This shaft takes the drive for a robot's last axis from a belt to a mitre gear. Measure along it from the wrist centre.

The gear has a 17 mm bore with a 3 mm keyway, and its back ends at 35.5 mm. Ball bearings 17 × 30 × 7 sit at 36 to 43 and 77 to 84 mm. Between them a 17 mm lip seal runs at 44 to 50 mm and keeps the gear's grease in. The belt is HTD 5M, 10 mm wide, centred at 99 mm, and comes from a 24-tooth pulley; the ratio must be 1:1. A cover closes the space at 112 mm, and hoses turn inside the first 10 mm.

Peak torque is 1.6 N m, belt pull 170 N and speed 5,900 rpm. Bearings, seal and gear all go on from the gear's end. 300 a year.

Torque is small here and room is short. Beyond the outer bearing there are 28 mm to the cover, so I cut the 24 teeth into the shaft itself. A separate pulley would want its own key and screw.

From 16 to 84 mm the shaft is one ground journal of 17 mm, and a 21 mm shoulder then stops the outer bearing. The pulley is 14 mm wide, from 92 to 106 mm. The gear's end has a taper of 1.1 × 4 mm, which opens the seal's lip gently. A 3 × 10 mm key seat drives the gear. The lip has to cross this seat on its way to 44 mm, and the edges can cut it: break them, and keep a thin, smooth sleeve over the seat until the lip is past. The key goes in afterwards.

Belt pull at 18.5 mm overhang bends the journal with about 7 MPa. That leaves room for a 10 mm bore, which takes a third of the metal out of the journal; it needs a plug to keep the grease in. Tempered 42CrMo4 is turned, milled for teeth and key, induction-hardened to 55 HRC under the seal, then ground where bearings and seal run. The lip runs at 5.3 m/s, and would soon wear a groove into steel that is only tempered, at about 35 HRC.

The model, in FreeCAD:

```python
"""Mitre shaft."""

import FreeCAD as App
import Part
from FreeCAD import Vector
from math import cos, pi, radians, sin, sqrt

WEB6_X = -80
BELT_PITCH = 5
SMALL_TEETH = 24
GROOVE_R, GROOVE_DEPTH, GROOVE_FLARE, GROOVE_TIP = 1.6, 2.2, 7, 0.5
PULLEY_Z = 12
PULLEY_W = 14
SHAFT_D = 17
KEY_SIDE, KEY_LENGTH, KEY_SUNK = 3, 10, 1.8  # DIN 6885 A
EDGE = 0.5


def grooved(teeth, z):
    """The teeth of an HTD 5M pulley whose face lies at z."""
    d = pulley_d(teeth)
    root, flank, middle, tip = groove_flank(d)
    rim = Vector(d / 2 + 1, 0, 0)

    def other(p):
        return Vector(p.x, -p.y, p.z)

    profile = Part.Wire([
        Part.Arc(other(root), Vector(d / 2 - GROOVE_DEPTH, 0, 0), root).toShape(),
        Part.LineSegment(root, flank).toShape(),
        Part.Arc(flank, middle, tip).toShape(),
        Part.LineSegment(tip, rim).toShape(),
        Part.LineSegment(rim, other(tip)).toShape(),
        Part.Arc(other(tip), other(middle), other(flank)).toShape(),
        Part.LineSegment(other(flank), other(root)).toShape(),
    ])
    groove = Part.Face(profile).extrude(Vector(0, 0, PULLEY_W))
    groove.translate(Vector(0, 0, z - PULLEY_W))
    return [groove.rotated(Vector(0, 0, 0), Vector(0, 0, 1), 360 * k / teeth) for k in range(teeth)]


def pulley_d(teeth):
    return round(teeth * BELT_PITCH / pi - 1.14, 2)


def groove_flank(d):
    """One side of the groove on +x: where its root arc ends, where its flank ends, and the middle and end of its tip arc."""
    flare = radians(GROOVE_FLARE)
    up, out = Vector(cos(flare), sin(flare), 0), Vector(-sin(flare), cos(flare), 0)
    root = Vector(d / 2 - GROOVE_DEPTH + GROOVE_R, 0, 0) + out * GROOVE_R
    beside = root + out * GROOVE_TIP
    flank = up * (sqrt((d / 2 + 0.02 - GROOVE_TIP) ** 2 - beside.dot(out) ** 2) - beside.dot(up))
    centre = beside + flank
    outward = Vector(centre).normalize()
    middle = centre + (outward - out).normalize() * GROOVE_TIP
    return root, root + flank, middle, centre + outward * GROOVE_TIP


def key_seat(d, z):
    """A round-ended key seat on the +x side of a shaft."""
    floor = d / 2 - KEY_SUNK
    r = KEY_SIDE / 2
    low, high = z - KEY_LENGTH / 2, z + KEY_LENGTH / 2
    a, b = Vector(floor, -r, low + r), Vector(floor, r, low + r)
    c, e = Vector(floor, r, high - r), Vector(floor, -r, high - r)
    profile = Part.Wire([
        Part.Arc(a, Vector(floor, 0, low), b).toShape(),
        Part.LineSegment(b, c).toShape(),
        Part.Arc(c, Vector(floor, 0, high), e).toShape(),
        Part.LineSegment(e, a).toShape(),
    ])
    return Part.Face(profile).extrude(Vector(KEY_SUNK + 0.2, 0, 0))


def turn(points):
    """Revolves corners (radius, z) about Z."""
    corners = [Vector(r, 0, z) for r, z in points]
    profile = Part.Face(Part.makePolygon(corners + corners[:1]))
    return profile.revolve(Vector(0, 0, 0), Vector(0, 0, 1), 360)


PULLEY_END = PULLEY_Z + PULLEY_W
TRUNNION_END = 4 - WEB6_X
JOURNAL = SHAFT_D + 0.007
MITRE_KEY_Z = 29.5

MITRE_START = 16
MITRE_END = PULLEY_END - WEB6_X
MITRE_BORE = 10
PULLEY_START = PULLEY_Z - WEB6_X

journal_r = JOURNAL / 2
collar_r = 21 / 2
pulley_r = pulley_d(SMALL_TEETH) / 2
bore_r = MITRE_BORE / 2

shaft = turn([
    # outside
    (journal_r - 1.1, MITRE_START),
    (journal_r, MITRE_START + 4),
    (journal_r, TRUNNION_END),
    (collar_r - EDGE, TRUNNION_END),
    (collar_r, TRUNNION_END + EDGE),
    (collar_r, PULLEY_START),
    (pulley_r - EDGE, PULLEY_START),
    (pulley_r, PULLEY_START + EDGE),
    (pulley_r, MITRE_END - EDGE),
    (pulley_r - EDGE, MITRE_END),
    # bore
    (bore_r + EDGE, MITRE_END),
    (bore_r, MITRE_END - EDGE),
    (bore_r, MITRE_START + EDGE),
    (bore_r + EDGE, MITRE_START),
])

result = shaft.cut([*grooved(SMALL_TEETH, MITRE_END), key_seat(SHAFT_D, MITRE_KEY_Z)])
Part.show(result)
```
